- Softens the landing of a 27 kg spraying drone and keeps its skids from digging into wet soil.
- Goes on the end of a skid: a carbon tube, 16 mm outside, level with the ground, with a thin-walled open end.
- The leg's fitting, 22 mm round about the skid's axis, begins 159 mm from the skid's end. It must stay off the ground.
- Load: 66 N standing, several times that in a hard landing, and knocks on the end when the craft slides forward.
- Mud, water, sun and pesticide. Agents replace it by hand in the field, without glue.
- Two skids with two ends each: 600 a year.

A soft sleeve round the skid spreads the load and gives on landing. I make it 34 mm across, so the leg's fitting hangs 6 mm above the ground and the foam can yield that far before metal touches.

The length is 160 mm. Of that, 150 mm covers the tube, 2 mm covers the head of a plug in the tube's end, and 8 mm closes the end. The foot stops 9 mm short of the leg's fitting. The closed end keeps mud out of the tube, but on a bare tube it wouldn't stand the knocks. The tube's wall is 1 mm, so its rim has only 47 mm²: a knock of 200 N would press it into the foam with about 4 MPa, and it would cut through like a punch. So I ask the skid's designer for a nylon plug in each end, pressed into the 14 mm bore before the feet go on, with a flat head 16 mm across and 2 mm thick. A 3 mm hole through the plug lets the air in the foot's bore escape into the tube as the foot is pushed on. The head spreads the same knock over 194 mm², at 1 MPa.

The bore is 15.5 mm on a 16 mm tube. That squeeze holds the foot without glue, and it still pulls off by hand. The wall is then just over 9 mm of foam all round.

Moulding gives a closed end and a blind bore in one piece, which cut foam tube wouldn't. The outer edges are rounded to 7 mm, so the foot slides over stubble without catching or tearing.

The model, in FreeCAD:

```python
"""Foam foot. Closed at z = 0, where it bears on the head of the skid's plug, and open toward -z."""

import FreeCAD as App
import Part
from FreeCAD import Vector

SKID_D = 16
FOAM_D, FOAM_LENGTH, FOAM_END, FOAM_GRIP = 34, 160, 8, 0.5

foot = Part.makeCylinder(FOAM_D / 2, FOAM_LENGTH, Vector(0, 0, FOAM_END - FOAM_LENGTH))
foot = foot.makeFillet(7, [e for e in foot.Edges if isinstance(e.Curve, Part.Circle)])
foot = foot.cut(Part.makeCylinder((SKID_D - FOAM_GRIP) / 2, FOAM_LENGTH, Vector(0, 0, -FOAM_LENGTH)))

result = foot
Part.show(result)
```
